A pair of mitre gears moves the contacts of a fuse switch, and this is the driver. Heights are from the point where the gear axes cross, angles anticlockwise from the output wheel's side in OFF, and jaws come in opposite pairs: the wheel has 12 teeth of module 2.5, starts 9.6 mm from the pinion's axis and turns a tooth toward it; a sleeve 15.1 to 15.2 mm across carries the pinion between a carrier at 9.5 mm and a collar 9 mm in radius at 17.4 mm, above which it has jaws at −87 to −37°, 12.8 mm in radius; a hub's ears circle above 17.6 mm at 13.1 to 16 mm radius, and its jaws above 20.5 mm; the case wall is 16.5 mm off the axis. The sleeve runs 100° clockwise before it turns the pinion by 50°, with an estimated 25 N m, and the hub may push with 18 N m; 20,000 a year.

Two drivers reach this gear at different radii, the sleeve inside 12.8 mm and the hub outside 13.1 mm. Its two jaws therefore run from 9.2 to 16 mm radius, on a flange just as wide. They are 29.7° wide, which with the sleeve's 50° leaves the 100° run, and 3 mm high, which keeps them under the hub's own jaws.

Twelve teeth of module 2.5 match the wheel and give a pitch diameter of 30 mm. The case allows 33 mm: the teeth are trimmed to 30.2 mm across, and the flange's 32 mm leaves 0.5 mm to the wall.

At the small end the tooth spaces would cut to 7.4 mm from the axis, into the bore of 7.6 mm radius. A round core of 9.3 mm radius fills them there. It leaves 1.6 mm of wall and stays 0.3 mm clear of the wheel.

The strike puts 25 N m / (2 × 11 mm) = 1.1 kN on each jaw. Die-cast zinc gives metal teeth and jaws without cutting; their life at this load has to be tested.

The model, in CadQuery:

```python
"""Pinion. Turns freely on the sleeve until a jaw of sleeve or hub meets its own"""

from math import acos, asin, atan, cos, degrees, radians, sin, tan
import cadquery as cq

DRAFT = 0.5
THROW = 50
DEAD_CENTRE = 75
RUN_UP = 2 * DEAD_CENTRE - THROW
MODULE, TEETH, TOE, HEEL, GEAR_BACK, GEAR_R, BACKLASH = 2.5, 12, 9.6, 15.9, 17.3, 15.3, 0.2  # mitre gears
JAW_AT, JAW_W, JAW_H, JAW_R = -37, 50, 3, (9, 12.8, 16)  # jaws: where the sleeve's end and the pinion's begin in OFF, and the sleeve's width, in degrees; the pinion's height; radii of the sleeve's collar, its jaws and the pinion's
SLEEVE_R = 7.6


def at(z):
    return cq.Workplane("XY", origin=(0, 0, z))


def polar(r, angle):
    return r * cos(radians(angle)), r * sin(radians(angle))


def dogs(start, sweep, inner, outer):
    """Two opposite jaws of a coupling."""
    wedge = (
        at(GEAR_BACK)
        .polyline([(0, 0), polar(30, start), polar(30, start + sweep)])
        .close()
        .extrude(JAW_H, taper=DRAFT)
    )
    jaw = (
        at(GEAR_BACK)
        .circle(outer)
        .extrude(JAW_H, taper=DRAFT)
        .cut(at(GEAR_BACK).circle(inner).extrude(JAW_H, taper=-DRAFT))
        .intersect(wedge)
    )
    return jaw.union(jaw.rotate((0, 0, 0), (0, 0, 1), 180))


def mitre_gear():
    """Spherical involute teeth on a thin flange, about the apex of their cone."""
    cone, base = radians(45), asin(sin(radians(45)) * cos(radians(25)))
    length = MODULE * TEETH / 2 / sin(cone)
    roll = lambda d: degrees(acos(cos(d) / cos(base)) / sin(base) - acos(tan(base) / tan(d)))
    half = 90 / TEETH - degrees(BACKLASH / (2 * MODULE * TEETH))
    tip, root = cone + atan(0.85 * MODULE / length), cone - atan(1.1 * MODULE / length)
    flank = [(tan(root), half + roll(cone) + 0.4), (1, half), (tan(tip), half + roll(cone) - roll(tip))]
    sections = []
    for h in (TOE, HEEL):
        section = at(h)
        for k in range(TEETH):
            a = 360 * k / TEETH
            up, down = [[polar(h * r, a + s * w) for r, w in flank] for s in (-1, 1)]
            section = section.lineTo(*up[0]) if k else section.moveTo(*up[0])
            section = (
                section.threePointArc(up[1], up[2])
                .lineTo(*down[2])
                .threePointArc(down[1], down[0])
            )
        sections.append(section.close().val())
    teeth = cq.Workplane(obj=cq.Solid.makeLoft(sections, True))
    return (
        teeth
        .intersect(at(HEEL).circle(GEAR_R - 0.2).extrude(-HEEL, taper=2))
        .union(at(HEEL).circle(GEAR_R).extrude(GEAR_BACK - HEEL))
    )


ring, _, rim = JAW_R
result = (
    mitre_gear()
    .rotate((0, 0, 0), (0, 0, 1), 180 / TEETH)
    .union(at(HEEL).circle(TOE - 0.3).extrude(TOE - HEEL, taper=DRAFT))
    .union(at(HEEL).circle(rim).extrude(GEAR_BACK - HEEL))
    .union(dogs(JAW_AT, 180 - RUN_UP - JAW_W - 0.3, ring + 0.2, rim))
    .cut(at(GEAR_BACK).circle(SLEEVE_R + 0.08).extrude(TOE - GEAR_BACK, taper=DRAFT))
)
```
